Base of a bench stand that clamps a gel tray between foam strips. Datum: foot of the fixed sealing face, on the deck; mm.
- Tray: 65 x 75 base, ends leaning out 1°. Foam strips, 83 x 15.5 x 3, are squeezed to 2.2.
- Jaw, clamped: sealing face at x = 79.4, body 12 thick and 84 wide, central tongue 33 wide reaching 111.4. It opens 5.5 further; empty, it closes 2.3.
- Two 4 diameter shoulder screws guide it, 56 apart, 8.5 above the deck. Shoulders end at 125.4 in 7 x 3 heads. They are fitted from the far end.
- A 10 diameter spring on each starts at 81.2 and is 20.9 long when clamped. Force: 9 N each, jaw open.
- Snap caps close the screw openings: 14.5 flange, 12.35 spigot, 2.3 grip.
- Bench space: 170 x 100. Yearly need: 5,000.

Wall, deck and spring housing must stay in line, so they are one ABS injection moulding, 150 x 84 x 25 mm. It is cored from below to 2.5 mm walls, with four thin ribs under the deck.

The fixed wall leans 1°, like the tray's end, so the foam is squeezed evenly. Across the deck, the housing's front stops the jaw just past its 5.5 mm of opening. A central recess takes the jaw's tongue.

Each screw slides in a bush 21 mm long. The bore opens from 4.2 to 4.6 mm toward the outer end, so that one slide can form bush and cap port together. The bush's outer end stops the screw's head when the stand is empty. A cross wall at the bushes' inner ends takes the springs, which reach it through arches in the housing's front.

Shallow recesses round the ports receive the caps' flanges.

The model, in build123d:

```python
"""Stand base. x counts from its fixed end, z from its underside; the brief's datum lies at x = 14.37, z = 7.5."""

from math import radians, tan
from build123d import *

UP, DOWN = (Align.CENTER, Align.CENTER, Align.MIN), (Align.CENTER, Align.CENTER, Align.MAX)
WALL, DRAFT = 2.5, 1
SHUT_OFF_DRAFT = 3  # of the edges along which a mould's halves shut on each other
SHUT_OFF = tan(radians(SHUT_OFF_DRAFT))
ROOT_R = 0.6
BASE_L, BASE_W, BASE_H, BASE_R, DECK = 150, 84, 25, 5, 7.5
END_WALL = (3, 14.5)
HOUSING_X, RECESS_X, RECESS_W, SCOOP_W, SCOOP_DEPTH = 111.5, 132, 37, 34, 6
ROD_PITCH = 56
ROD_Z = 16
CAP_D = 14.5
CAP_SUNK = 0.5
PORT_D = 12.4
SPRING_ROOM = 11.2
RIBS, SEAT_X, BUSH_D, BUSH_END = (35, 55, 75, 95), 116.5, 8, 137.5
ROD_D = 4
ROD_YS = (-ROD_PITCH / 2, ROD_PITCH / 2)


def trapezium(low, high, z0, z1):
    """Corners of a trapezium that is `low` wide at z0 and `high` wide at z1."""
    return (-low / 2, z0), (low / 2, z0), (high / 2, z1), (-high / 2, z1)


def corners(sketch, test):
    return [v for v in sketch.vertices() if test(v.X, abs(v.Y))]


def level(shape, z):
    """The edges that lie flat at height z."""
    return shape.edges().filter_by(lambda e: all(abs((e @ t).Z - z) < 1e-3 for t in (0, 0.5, 1)))


def core(outline, height, wall):
    """The drafted room inside a shell that is open below, with its corners rounded by half the wall or more."""
    with BuildPart() as room:
        with BuildSketch():
            add(outline)
            offset(amount=-1.75 * wall)
            offset(amount=0.75 * wall)
        extrude(amount=height - wall, taper=DRAFT)
        fillet(level(room, height - wall), wall / 2)
    return room.part


def housing_outline():
    with BuildSketch() as outline:
        with Locations((HOUSING_X, 0)):
            Rectangle(BASE_L - HOUSING_X, BASE_W, align=(Align.MIN, Align.CENTER))
            Rectangle(2 * (RECESS_X - HOUSING_X), RECESS_W, mode=Mode.SUBTRACT)
        fillet(corners(outline, lambda x, y: x == BASE_L), BASE_R)
        fillet(corners(outline, lambda x, y: x == RECESS_X), 13)
        fillet(corners(outline, lambda x, y: x == HOUSING_X), 3)
        scoop_r = (SCOOP_W ** 2 / 4 + SCOOP_DEPTH ** 2) / (2 * SCOOP_DEPTH)
        with Locations((BASE_L - SCOOP_DEPTH + scoop_r, 0)):
            Circle(scoop_r, mode=Mode.SUBTRACT)
        fillet(corners(outline, lambda x, y: abs(y - SCOOP_W / 2) < 0.01 and x > RECESS_X), 4)
    return outline.sketch


def spring_arches():
    """Openings for the springs in the housing's front wall, open downward; their sides and fronts lean for the mould."""
    crown = ROD_Z + SPRING_ROOM / 2
    with BuildPart() as arches:
        with BuildSketch(Plane.YZ.offset(HOUSING_X + WALL + 1.5)):
            with Locations(*[(y, ROD_Z) for y in ROD_YS]):
                Circle(SPRING_ROOM / 2)
                Polygon(*trapezium(SPRING_ROOM + 2 * ROD_Z * SHUT_OFF, SPRING_ROOM, -ROD_Z, 0), align=None)
        extrude(amount=-3 * WALL)
        split(bisect_by=Plane((HOUSING_X + 0.2, 0, crown), z_dir=(1, 0, -SHUT_OFF)))
    return arches.part


def rod_bores():
    with BuildPart() as bores:
        with Locations(*[Plane.YZ * Pos(y, ROD_Z, SEAT_X) for y in ROD_YS]):
            Cone(ROD_D / 2 + 0.1, ROD_D / 2 + 0.3, BUSH_END - SEAT_X, align=UP)
    return bores.part


def rib(tip, root, height):
    """The section of a rib that hangs from a ceiling at `height`, rounded at its root."""
    with BuildSketch() as section:
        Polygon(*trapezium(tip, root, 0, height), align=None)
        with Locations((0, height)):
            Rectangle(root + 3 * ROOT_R, ROOT_R, align=(Align.CENTER, Align.MIN))
        fillet(corners(section, lambda x, y: y > 0 and abs(x) < root / 2 + 0.01), ROOT_R)
    return section.sketch


with BuildSketch() as deck:
    RectangleRounded(BASE_L, BASE_W, BASE_R, align=(Align.MIN, Align.CENTER))
with BuildSketch() as end_wall:
    with Locations((END_WALL[0], 0)):
        Rectangle(END_WALL[1] - END_WALL[0], BASE_W, align=(Align.MIN, Align.CENTER))
    fillet(end_wall.vertices().group_by(Axis.X)[0], 3)
rods = [(y, ROD_Z) for y in ROD_YS]
levels = (deck.sketch, DECK), (end_wall.sketch, BASE_H - 0.5), (housing_outline(), BASE_H)
with BuildPart() as base:
    # End wall and housing rise from the deck with rounded roots, which run out at its edge
    Box(3 * BASE_L, 2 * BASE_W, DECK, align=UP)
    for outline, top in levels[1:]:
        extrude(outline, top, taper=DRAFT)
    fillet(level(base, DECK).filter_by_position(Axis.X, 1, BASE_L), ROOT_R)
    extrude(deck.sketch, BASE_H, taper=DRAFT, mode=Mode.INTERSECT)
    fillet(base.edges().filter_by_position(Axis.Z, BASE_H - 1, BASE_H), 0.6)
    # Cored from below, with ribs under the deck, a seat wall for the springs and a pad over each bush
    with BuildPart(mode=Mode.SUBTRACT):
        for outline, top in levels:
            add(core(outline, top, WALL))
        # The corner stays square over each port, for the cap's bead
        with BuildSketch():
            with Locations(*[(BASE_L - WALL, y) for y in ROD_YS]):
                Rectangle(WALL, BUSH_D, align=(Align.MAX, Align.CENTER))
        extrude(amount=BASE_H - WALL, taper=DRAFT)
        with BuildSketch(Plane.XZ):
            with Locations(*[(x, 0) for x in RIBS]):
                add(rib(1.3, 1.5, DECK - WALL))
            with Locations((SEAT_X + 1.05, 0)):
                add(rib(1.7, 2.1, BASE_H - WALL))
        extrude(amount=BASE_W, both=True, mode=Mode.SUBTRACT)
        with BuildSketch(Plane.YZ.offset(SEAT_X + 1)):
            with Locations(*rods):
                Rectangle(BUSH_D + 0.2, BASE_H, align=(Align.CENTER, Align.MIN))
        extrude(amount=BUSH_END - SEAT_X - 1, mode=Mode.SUBTRACT)
    add(spring_arches(), mode=Mode.SUBTRACT)
    # Cap ports and rod bushes
    with Locations(*[Plane.YZ * Pos(y, z, BASE_L - CAP_SUNK) for y, z in rods]):
        Cylinder(CAP_D / 2 + 0.3, CAP_SUNK, align=UP, mode=Mode.SUBTRACT)
        Cone(PORT_D / 2 - 0.3, PORT_D / 2, BASE_L - CAP_SUNK - SEAT_X - 1.8, align=DOWN, mode=Mode.SUBTRACT)
    with BuildSketch(Plane.YZ.offset(SEAT_X + 1)):
        with Locations(*rods):
            Circle(BUSH_D / 2)
    extrude(amount=BUSH_END - SEAT_X - 1, taper=DRAFT)
    add(rod_bores(), mode=Mode.SUBTRACT)

result = base.part
```
